This piece sits on a quadcopter motor and holds an anticlockwise propeller, which the customer changes by hand. Heights are from the motor's mounting face, on the motor axis, in mm.

- Motor bell: 20 diameter, top at 17.0, with a central stub 4.0 wide and 1.2 high. Two M1.6 threads lie on a 14 circle.
- Propeller hub: bore 3.3, underside at 22.0. Two opposite ledges, 31° wide, span radii 4.7 to 6.7 and heights 22.0 to 23.6. Between these radii the hub is open above the ledges, and beside them up to 27.6: seen from above, for 73° on a ledge's clockwise side, where a hook enters, and for 12.8° on the other. A rib ends each room.
- The hub is fitted by pressing it down 1.0 and twisting it 44°. It must then stay locked.
- A spring, 5.6 outside with 0.5 wire, pushes the hub up with 4.4 N from a seat at 25.0 in the hub. It must stay on this piece when the propeller is off.
- Load: 2.5 N thrust, 0.025 N m, 12,700 rpm.
- A clockwise propeller, the mirror image, must find no hold.
- 100,000 a year.

Small hooks carry all the load here, so stiffness and strength decide the material: nylon with 30% glass, injection moulded.

Two hooks stand on a 20 mm disc. Each has a post that drives the side of a ledge, and a nose 1.8 mm thick above it with a barb 0.6 mm deep at the end. Pressing the hub down 1.0 mm lets the ledge pass the barb; spring and thrust then lift it behind. Together they pull with 4.4 + 2.5 = 6.9 N, or 3.5 N a hook. With the load at the far end of the ledge, 3.1 mm out, the nose sees 3.5 x 3.1 / 0.78 mm³ = 14 MPa, low for this nylon. Each hook is 70° wide and enters only the hub's 73° rooms. In a mirrored hub these lie on the other side of the ledges: the back of the post meets the ledge and the nose meets a rib, so the hub cannot twist and the spring lifts it off.

A 3.2 mm pilot centres the hub. A 4.68 mm collar grips the spring's 4.6 mm inside, and a shoulder at 24.0 mm ends the push. Two counterbores take the M1.6 screws.

Post and barb stand 33.1° apart, or 3.29 mm at mid-radius, and the ledge between them is 3.08 mm wide. With the barb at 15.8° the gap would be 31.6°, or 3.14 mm. Moulding tolerances of some 0.05 mm on each part can use up those 0.06 mm of play; the ledge then sticks under the barb and the hub is not locked. The barb therefore starts at 17.3°, which gives 0.2 mm of play. The post stands only 0.3° from the ledge, so that it drives the ledge before the nose meets the rib, 1.3° away.

The model, in CadQuery:

```python
"""Propeller seat A."""

from math import cos, radians, sin, tan
import cadquery as cq

WALL = 1.2
DRAFT = 1.0
PIN_DRAFT = 0.6
PLAY = 0.1
SHUT_OFF = 3.0  # the lean of an edge along which one half of the mould shuts on the other
MOTOR_R = 10.0
MOTOR_TOP = 17.0
SEAT_H = 3.2
SEAT_PCD = 14.0
HUB_FLOOR = 25.0
HUB_BORE = 3.3
SLOT_IN = 4.7
SLOT_OUT = 6.7
LEDGE_TOP = 23.6
LEDGE_ANGLE = 31
HOOK_TOP = 25.4
HOOK_BACK = -43
HOOK_TIP = 27
HOOK_BARB = 0.6
HUB_PUSH = 1.0
PILOT_TOP = 28.0
HUB_SPRING_D = 5.6
HUB_SPRING_WIRE = 0.5
SEAT_FACE = MOTOR_TOP + SEAT_H


def level(z):
    return cq.Workplane("XY", origin=(0, 0, z))


def drafted_disc(d, z0, z1, draft=DRAFT):
    height = z1 - z0
    top_r = d / 2 - height * tan(radians(draft))
    return cq.Workplane(obj=cq.Solid.makeCone(d / 2, top_r, height, cq.Vector(0, 0, z0)))


def sector(r0, r1, middle, angle):
    """A part of a ring about the axis."""
    def wire(inset, z):
        def point(r, way):
            a = radians(middle) + way * (radians(angle / 2) - inset / r)
            return r * cos(a), r * sin(a)

        outer, inner = r1 - inset, r0 + inset
        return (
            level(z)
            .moveTo(*point(outer, -1))
            .threePointArc(point(outer, 0), point(outer, 1))
            .lineTo(*point(inner, 1))
            .threePointArc(point(inner, 0), point(inner, -1))
            .close()
            .val()
        )
    return wire


def tapered(outline, z0, z1, inset=0.0, draft=DRAFT):
    end_inset = inset + abs(z1 - z0) * tan(radians(draft))
    return cq.Solid.makeLoft([outline(inset, z0), outline(end_inset, z1)], True)


def peg(outline, z0, z1, draft=PIN_DRAFT, size=0.3):
    """A pad that ends in a chamfer at z1."""
    shoulder = z1 - size
    post = tapered(outline, z0, shoulder, draft=draft)
    tip = tapered(outline, shoulder, z1, (shoulder - z0) * tan(radians(draft)), 45)
    return cq.Workplane(obj=post).union(tip)


def opposite(start, end, inset=0.0, r0=SLOT_IN, r1=SLOT_OUT):
    """Two sectors of the bayonet's ring, half a turn apart."""
    return [sector(r0 + inset, r1 - inset, a + (start + end) / 2, end - start) for a in (0, 180)]


def under_hooks():
    """The room under each hook's barb, and under its nose."""
    post, throat = LEDGE_ANGLE / 2 + 0.3, LEDGE_ANGLE / 2 + 1.8  # the barb stands farther off, so that the ledge is free to rise behind it
    barbs = [tapered(outline, LEDGE_TOP - HOOK_BARB, HOOK_TOP, draft=-PIN_DRAFT) for outline in opposite(throat, 2 * HOOK_TIP, -1)]
    return [
        cq.Workplane(obj=tapered(outline, LEDGE_TOP, MOTOR_TOP - 1, draft=-SHUT_OFF)).cut(barb)
        for outline, barb in zip(opposite(-post, HOOK_TIP, 0.15), barbs)
    ]


def seat_screws():
    return [(0, SEAT_PCD / 2), (0, -SEAT_PCD / 2)]


def make_propeller_seat_a():
    """The hooks' posts drive the ledges, thrust lifts the ledges behind the barbs, and a propeller of the other hand finds no hold."""
    seat = drafted_disc(2 * MOTOR_R, MOTOR_TOP, SEAT_FACE).faces(">Z").edges().chamfer(0.4)
    for start, end in ((-65, HOOK_BACK + 3), (-LEDGE_ANGLE / 2 - 6, 65)):  # cored
        for outline in opposite(start, end, r0=3.4, r1=MOTOR_R - WALL):
            seat = seat.cut(tapered(outline, MOTOR_TOP - 1, SEAT_FACE - WALL))

    # the collar that grips the spring, the shoulder that stops the push, the hub's pilot and the hooks
    spring_bore = HUB_SPRING_D - 2 * HUB_SPRING_WIRE
    collar = level(SEAT_FACE - 0.2).circle((spring_bore + 0.08) / 2).extrude(1.6).faces(">Z").edges().chamfer(0.3)
    shoulder = drafted_disc(spring_bore - 0.4, SEAT_FACE, HUB_FLOOR - HUB_PUSH, PIN_DRAFT)
    pilot = level(SEAT_FACE).circle((HUB_BORE - PLAY) / 2).extrude(PILOT_TOP - SEAT_FACE).faces(">Z").edges().chamfer(0.5)
    seat = seat.union(collar).union(shoulder).union(pilot)
    for hook in opposite(HOOK_BACK, HOOK_TIP, 0.15):
        seat = seat.union(peg(hook, SEAT_FACE - 0.2, HOOK_TOP))
    for room in under_hooks():
        seat = seat.cut(room)

    seat = seat.cut(level(MOTOR_TOP - 1).circle(4.12 / 2).extrude(2.4))
    seat = seat.cut(level(MOTOR_TOP - 1).pushPoints(seat_screws()).circle(1.8 / 2).extrude(SEAT_H + 1))
    return seat.cut(level(SEAT_FACE - 0.7).pushPoints(seat_screws()).circle(3.5 / 2).extrude(1.7))


result = make_propeller_seat_a()
```
